- Two of these steady the top of a hanging television camera against the plate above it. A shelf carries the camera from below.
- Distance from the plate's underside to the camera's top: 139 mm nominal. Cameras vary a little in height, so a peel shim, 1 mm thick and 16 mm outside, goes between plate and post.
- Plate end: an M6 screw comes down through plate and shim and reaches 11 mm into the post.
- Camera end: an M6 stud stands 10 mm out of the camera's top.
- The posts stand 60 mm apart.
- Camera with lens: 3.6 kg. Allow a sideways jerk of 1 g.
- Studio air, in view of the public. 20 a year.

A plain round bar with a thread in each end is all that the job needs. The length is 139 − 0.5 = 138.5 mm, with the shim peeled to 0.5 mm at nominal height. A post of 138 mm would need the whole shim there. A lower camera would then leave a gap that even the full shim can't fill, and the screw would pull on the camera's body. At 138.5 mm the post suits cameras up to 0.5 mm taller or lower without straining them, and the screw reaches 11 to 12 mm into the post.

I take 16 mm aluminium bar at its own size, face it and tap it. That diameter matches the shim and leaves 5 mm of wall round an M6 thread. If the two posts alone took the 1 g jerk, each would see 18 N at the camera's middle, 62 mm below its top. That is 200 mm from the post's upper end, or 3.6 N m. Over a section modulus of 402 mm³ that is 9 MPa, so strength is ample.

Both threads are 14 mm long, more than the screw's 12 mm at most and the stud's 10 mm, so neither bottoms. The ends are alike, so the post can't be fitted wrong way up. It is painted black, because it hangs in view.

The model, in FreeCAD:

```python
"""Camera post. z points down from the robot's tool flange: the plate's underside is z = 125, and the camera's top is z = 264."""

import math
import FreeCAD as App
import Part
from FreeCAD import Vector

LEAD_IN = 0.5  # chamfer on bores, spigots and shaft ends
PITCH = {3: 0.5, 4: 0.7, 5: 0.8, 6: 1, 8: 1.25, 10: 1.5, 12: 1.75, 16: 2}


def tapped(at, into, m, length):
    """A tapped hole that starts at a point and goes into the part: the thread, and the tap drill beyond it."""
    depth = math.ceil(length + 2.5 * PITCH[m])
    thread = Part.makeCylinder(m / 2, length, at, into)
    drill = Part.makeCylinder(tap_drill(m) / 2, depth, at, into)
    return thread.fuse(drill).removeSplitter()


def tap_drill(m):
    return round(m - PITCH[m] + 0.001, 1)


ADAPTER_H = 100
HEAD_PLATE_T = 25
SHELF_Z = 388
CAMERA = (190, 128, 124)
POST_D = 16
TRUSS_Z = ADAPTER_H + HEAD_PLATE_T
POST_SHIM = (6.4, POST_D, 1)  # peeled to the camera's true height, so that the posts do not strain its body
SHIM_PEELED = POST_SHIM[2] / 2  # its thickness at nominal height, which leaves as much for lower cameras as for taller ones
POST_FROM = TRUSS_Z + SHIM_PEELED
POST_TO = SHELF_Z - CAMERA[2]


def make_camera_post():
    post = Part.makeCylinder(POST_D / 2, POST_TO - POST_FROM, Vector(0, 0, POST_FROM))
    post = post.makeChamfer(LEAD_IN, [e for e in post.Edges if isinstance(e.Curve, Part.Circle)])
    holes = [
        tapped(Vector(0, 0, POST_FROM), Vector(0, 0, 1), 6, 14),
        tapped(Vector(0, 0, POST_TO), Vector(0, 0, -1), 6, 14),
    ]
    return post.cut(holes)


result = make_camera_post()
Part.show(result)
```
